- Base grid on which a child builds a circuit of press-stud modules; it rides on a toy car's flat roof.
- Datum: middle of the top face; x forward, y left, z up.
- 10 x 7 pegs at 28 mm pitch, the long row along x, 3.8 mm across and 4 mm high. Sockets with two spring legs 3.3 mm apart snap over them.
- The roof supports it at z -2.5, from x -105 to 92 and y ±54.
- Four locks stand at (±84, ±14). Each has a hexagonal head, 18 mm across flats, on a 17.8 mm round body. The head's underside is at z 0.15. It must pass through, then hold after a 30 degree turn.
- Modules start 1.7 mm above the top; only their sockets reach down to it, with a 4.4 mm mouth that flares to 5 mm over its last 0.3 mm.
- Load: the circuit and 0.4 kg at any point.
- At most 310 x 220 mm. 20,000 a year.

The pegs span 252 x 168 mm. A margin of about 14 mm carries the modules' ends, which gives 279 x 196 mm.

The locks need hexagonal holes. At 18.4 mm across flats, a hole leaves 0.2 mm a side for the open head, and a locked head's corners overlap its flats. The same hole is repeated in all 54 fields between the pegs, which saves about 48 g. The four over the locks have a 0.7 mm lead-in below, to find the heads.

The plate is 2.5 mm thick and fits between roof and lock heads with 0.15 mm to spare. With 0.4 kg on the front edge, 47.5 mm beyond the roof, it bends at 1 to 2 MPa if the width shares the load.

It is injection moulded in polycarbonate, because thin pegs that are snapped on and off for years need a tough plastic. They taper by 0.6 degrees to leave the mould, and a 0.4 mm chamfer guides the springs. Polycarbonate cracks from sharp corners, so each root has a 0.3 mm radius. That makes its foot 4.4 mm across, which the sockets' mouths, 5 mm there, clear by 0.3 mm a side.

With straight walls, the plate would shrink tight onto the mould's 54 cores, and its rim would drag along the cavity. So the holes and the rim widen toward the underside by 1 degree, 0.04 mm a side: the holes from 18.4 mm across flats at the top to 18.5 mm, and the plate to its full 279 x 196 mm.

CAD program (build123d, mm):

```python
"""Deck."""

import functools
import math
from build123d import *

DRAFT = 1
BORE_DRAFT = 0.6
PITCH, COLUMNS, ROWS = 28, 10, 7
DECK_L, DECK_W, DECK_T, DECK_R = 279, 196, 2.5, 6
HEX_AF, HEX_LEAD_IN, PEG_D, PEG_H, PEG_ROOT = 18.4, 0.7, 3.8, 4, 0.3
LOCKS = [(x, y) for x in (3 * PITCH, -3 * PITCH) for y in (-PITCH / 2, PITCH / 2)]  # the middles of the four locks
BASE = (Align.CENTER, Align.CENTER, Align.MIN)


def post(d, z0, z1, mode=Mode.ADD, draft=BORE_DRAFT):
    """A round boss or cored hole, d across at z0, that narrows toward z1."""
    end = d / 2 - abs(z1 - z0) * math.tan(math.radians(draft))
    radii = (d / 2, end) if z1 > z0 else (end, d / 2)
    with Locations((0, 0, min(z0, z1))):
        if draft:
            Cone(*radii, abs(z1 - z0), align=BASE, mode=mode)
        else:
            Cylinder(d / 2, abs(z1 - z0), align=BASE, mode=mode)


def rise(sketch, z0, z1, mode=Mode.ADD, draft=0):
    """Extrudes a sketch from z0 to z1, narrowing by the draft."""
    faces = [Pos(0, 0, z0) * (face if face.normal_at().Z * (z1 - z0) > 0 else -face) for face in sketch.faces()]
    extrude(faces, amount=abs(z1 - z0), taper=draft, mode=mode)


def hexagon(across_flats, corner=0):
    with BuildSketch() as s:
        RegularPolygon(across_flats / 2, 6, major_radius=False)
        if corner:
            fillet(s.vertices(), corner)
    return s.sketch


@functools.cache
def make_deck():
    """Its top is z = 0."""
    with BuildPart() as peg:
        post(PEG_D, 0, PEG_H)
        chamfer(peg.edges().group_by(Axis.Z)[-1], 0.4)
    flare = DECK_T * math.tan(math.radians(DRAFT))
    with BuildPart() as p:
        with BuildSketch() as plan:
            RectangleRounded(DECK_L, DECK_W, DECK_R)
        rise(plan.sketch, -DECK_T, 0, draft=DRAFT)
        fillet(p.edges().group_by(Axis.Z)[-1], 0.6)
        with BuildSketch() as holes:  # as they are at the underside; they narrow to HEX_AF at the top
            with GridLocations(PITCH, PITCH, COLUMNS - 1, ROWS - 1):
                RegularPolygon(HEX_AF / 2 + flare, 6, major_radius=False)
        rise(holes.sketch, -DECK_T, 0, Mode.SUBTRACT, DRAFT)
        for at in LOCKS:  # lead-ins under the holes that go over the locks
            rise(Pos(*at) * hexagon(HEX_AF + 2 * HEX_LEAD_IN), -DECK_T, HEX_LEAD_IN - DECK_T + 0.2, Mode.SUBTRACT, 45)
        with GridLocations(PITCH, PITCH, COLUMNS, ROWS):
            add(peg.part)
        roots = [edge for edge in p.edges().filter_by(GeomType.CIRCLE) if abs(edge.radius - PEG_D / 2) < 0.01]
        fillet(roots, PEG_ROOT)  # polycarbonate cracks from sharp corners
    return p.part


result = make_deck()
```
